- Carries a pipette's arm on a fixed spindle; turned by hand between two poses, then locked without play. 60 a year.
- Datum: the spindle's axis at the tower cover's face; distances in mm forward from there.
- Journal: 24 in diameter, from 1.5 to 16. At 9 it has a groove with an index hole for each pose.
- The M8 × 1 index plunger points at the axis from 45° left of the top. Its thread is 10 long and its shoulder sits 23 from the axis.
- Arm: its flat top is 1 above the axis, from 19 forward. M4 threads at 26.5, 8 to each side. Its right edge, 13 from the axis, needs a side stop.
- Two 2.8 leads come out of the journal's middle and run forward over the arm.
- Load: 122 N upward at 88, 7 right of the axis.

A set screw would scar the journal and leave play, so the hub itself is the clamp. I turn it from aluminium bar, 48 mm across, and bore it 24 mm in the same chucking. It is 18 mm thick and stays 1 mm off the cover.

A 1 mm slit runs from the bore to the rim, and an M5 screw 18 mm from the axis draws it shut. The load twists the hub with 122 × 7 mm = 0.85 N m. Even 1 kN across the journal holds 2 × 0.15 × 1000 × 12 mm = 3.6 N m. The plunger's thread sits at right angles to the slit, in a spot face.

In front, a half-round cheek 15 mm long lies on the arm. The push pries over its front edge and pulls each M4 screw with 122 × 54 / 7.5 / 2 = 440 N, which M4 bears. A hole for a 4 mm pin makes the side stop. A 9 mm hole in the middle passes the leads.

CAD program (CadQuery, mm):

```python
"""Hub. x runs right and z up from the spindle's axis; y runs to the rear, and the tower cover's face is y = 88."""

from math import radians, sqrt, tan
import cadquery as cq

UP = (0, 0, 1)
FRONT = (0, -1, 0)
REAR = (0, 1, 0)
SIDES = (-1, 1)
PITCH = {2: 0.4, 2.5: 0.45, 3: 0.5, 4: 0.7, 5: 0.8, 6: 1, 8: 1}  # M8 is the fine thread of the index plunger
CLEAR = {2: 2.4, 2.5: 2.9, 3: 3.4, 4: 4.5, 5: 5.5}
COUNTERBORE = {2.5: (5, 3.5), 3: (6, 3.5), 4: (8, 4.5), 5: (10, 5.5)}
DRILL_POINT = 140
LEAD_IN = 0.5
TIGHT = 0.02
HUB_D, HUB_Y, CHEEK_D, CHEEK_Y = 48, (69, 87), 32, 54
JOURNAL_D = 24
JOURNAL_Y = (72, 86.5)
LEAD_HOLE = 9
CLAMP_TURN, LOCK_Y, HUB_SLIT, PINCH_X, PINCH_SEAT, PINCH_DEPTH = 45, 79, 1, -18, 8, 9.5
INDEX_SEAT = 23
INDEX_SPOT = 12
INDEX_THREAD = (8, 10)
REGISTER_PIN = (4, 8)
REGISTER_AT = (15, -4)
REGISTER_SEAT = 5
ARM_SCREWS = 8
ARM_SCREW_Y = 61.5
ARM_SCREW_SEAT = 7
ARM_Z = (-9, 1)


def hole(at, out, d, depth, point=False, sink=None):
    """The cutter of a hole from a face; point: a blind hole ends in the drill's cone; sink: the diameter of a 90 degree mouth."""
    tip = d / 2 / tan(radians(DRILL_POINT / 2)) if point else 0
    profile = [(0, 0), (d / 2, 0), (d / 2, -depth), (0, -depth - tip)]
    if sink:
        profile[1:2] = [(sink / 2, 0), (d / 2, -(sink - d) / 2)]
    cutter = cq.Workplane("XZ").polyline(profile).close().revolve(360, (0, 0), (0, 1))
    return cq.Workplane(obj=cutter.val().moved(cq.Location(cq.Plane(at, normal=out))))


def tapped(at, out, size, depth):
    """The cutter of a blind tapped hole."""
    drill = hole(at, out, size - PITCH[size], depth + 3 * PITCH[size], point=True)
    return hole(at, out, size, depth).union(drill)


HUB_BORE_END = JOURNAL_Y[0] - 0.2

hub = (
    cq.Workplane("XZ", origin=(0, HUB_Y[0], 0))
    .circle(HUB_D / 2)
    .extrude(HUB_Y[0] - HUB_Y[1])
    .edges("%CIRCLE")
    .chamfer(LEAD_IN)
)

# the cheek that the arm hangs under
cheek_x = sqrt((CHEEK_D / 2) ** 2 - ARM_Z[1] ** 2)
cheek = (
    cq.Workplane("XZ", origin=(0, HUB_Y[0], 0))
    .moveTo(-cheek_x, ARM_Z[1])
    .threePointArc((0, CHEEK_D / 2), (cheek_x, ARM_Z[1]))
    .close()
    .extrude(HUB_Y[0] - CHEEK_Y)
)
hub = hub.union(cheek)

hub = hub.cut(hole((0, HUB_Y[1], 0), REAR, JOURNAL_D, HUB_Y[1] - HUB_BORE_END, sink=JOURNAL_D + 2 * LEAD_IN))
hub = hub.cut(hole((0, CHEEK_Y, 0), FRONT, LEAD_HOLE, HUB_BORE_END - CHEEK_Y, sink=LEAD_HOLE + 2 * LEAD_IN))  # the leads lie between cheek and arm
hub = hub.cut(hole((REGISTER_AT[0], HUB_Y[0], REGISTER_AT[1]), FRONT, REGISTER_PIN[0] - TIGHT, REGISTER_SEAT + 1, point=True))
for d, depth in ((CLEAR[4], CHEEK_D / 2), (COUNTERBORE[4][0], CHEEK_D / 2 - ARM_SCREW_SEAT)):
    for s in SIDES:
        hub = hub.cut(hole((s * ARM_SCREWS, ARM_SCREW_Y, CHEEK_D / 2), UP, d, depth))

# its z is the plunger's axis, and the slit lies toward its -x
slit = cq.Workplane("XY", origin=(-HUB_D / 2, HUB_Y[0], -HUB_SLIT / 2)).box(
    HUB_D / 2, HUB_Y[1] - HUB_Y[0], HUB_SLIT, centered=False
)
for cutter in (
    slit,
    hole((PINCH_X, LOCK_Y, HUB_D / 2), UP, COUNTERBORE[5][0], HUB_D / 2 - PINCH_SEAT),
    hole((PINCH_X, LOCK_Y, PINCH_SEAT), UP, CLEAR[5], PINCH_SEAT),
    tapped((PINCH_X, LOCK_Y, 0), UP, 5, PINCH_DEPTH),
    hole((0, LOCK_Y, HUB_D / 2), UP, INDEX_SPOT, HUB_D / 2 - INDEX_SEAT),
    hole((0, LOCK_Y, INDEX_SEAT), UP, INDEX_THREAD[0], INDEX_SEAT),
):
    hub = hub.cut(cutter.rotate((0, 0, 0), (0, 1, 0), -CLAMP_TURN))

result = hub
```
